- Hinge pin of a powered thumb, which flexes 65° on it.
- Datum: the middle of the hinge. Two aluminium cheeks stand from 8.3 to 11.5 mm on either side, reamed straight through at 4.0 mm.
- Between them turns the thumb's housing, with a bronze bush of 4.0 mm bore from 5.2 to 8.2 mm on either side.
- In the middle sits a fixed gear segment, 5 mm wide, with a 4.0 mm bore.
- All are lined up first; the pin then goes in from one side. It must stay put, and must come out again for repairs.
- Load: about 400 N across the middle, at the motor's peak.
- One end is in plain sight, and a hand brushes past both. Sweat and splashes.
- 200 a year.

The pin is a bearing surface, exposed to sweat, so it is 420 stainless, hardened and ground. With 400 N spread over the gear's 5 mm and carried in the cheeks, it bends to about 280 MPa at most, well within hardened steel.

It holds itself with two diameters. From its tip to 8.2 mm past the middle it is 3.96 mm and slides freely through both cheeks, both bushes and the gear. A short taper then leads to 4.02 mm, which presses into the cheek on the entry side only. It needs no clip or screw that could catch on clothing, and a punch on the thin end drives it out.

Both diameters are ground in one plunge, so they run true to each other. The thin end is chamfered and flush with its cheek. The visible end is domed 0.6 mm.

The part in build123d (millimetres):

```python
"""Thumb pin."""

from build123d import *

JOURNAL = 4
RUN = 0.04
PRESS = 0.02
LEAD_IN = 0.3
CARRIER_HALF = 11.5
HOUSING_HALF = 8.2
PIN_RUN, PIN_HEAD, PIN_DOME = (JOURNAL - RUN) / 2, (JOURNAL + PRESS) / 2, 0.6
THUMB_PIN_PROFILE = [(PIN_RUN - LEAD_IN, -CARRIER_HALF), (PIN_RUN, LEAD_IN - CARRIER_HALF), (PIN_RUN, HOUSING_HALF), (PIN_HEAD, HOUSING_HALF + 0.2), (PIN_HEAD, CARRIER_HALF)]
PIN_DOME_R = (PIN_HEAD**2 + PIN_DOME**2) / (2 * PIN_DOME)

with BuildPart() as pin:
    with BuildSketch(Plane.XZ):
        with BuildLine():
            Polyline((0, CARRIER_HALF + PIN_DOME), (0, -CARRIER_HALF), *THUMB_PIN_PROFILE)
            RadiusArc((0, CARRIER_HALF + PIN_DOME), THUMB_PIN_PROFILE[-1], PIN_DOME_R)
        make_face()
    revolve(axis=Axis.Z)

result = pin.part
```
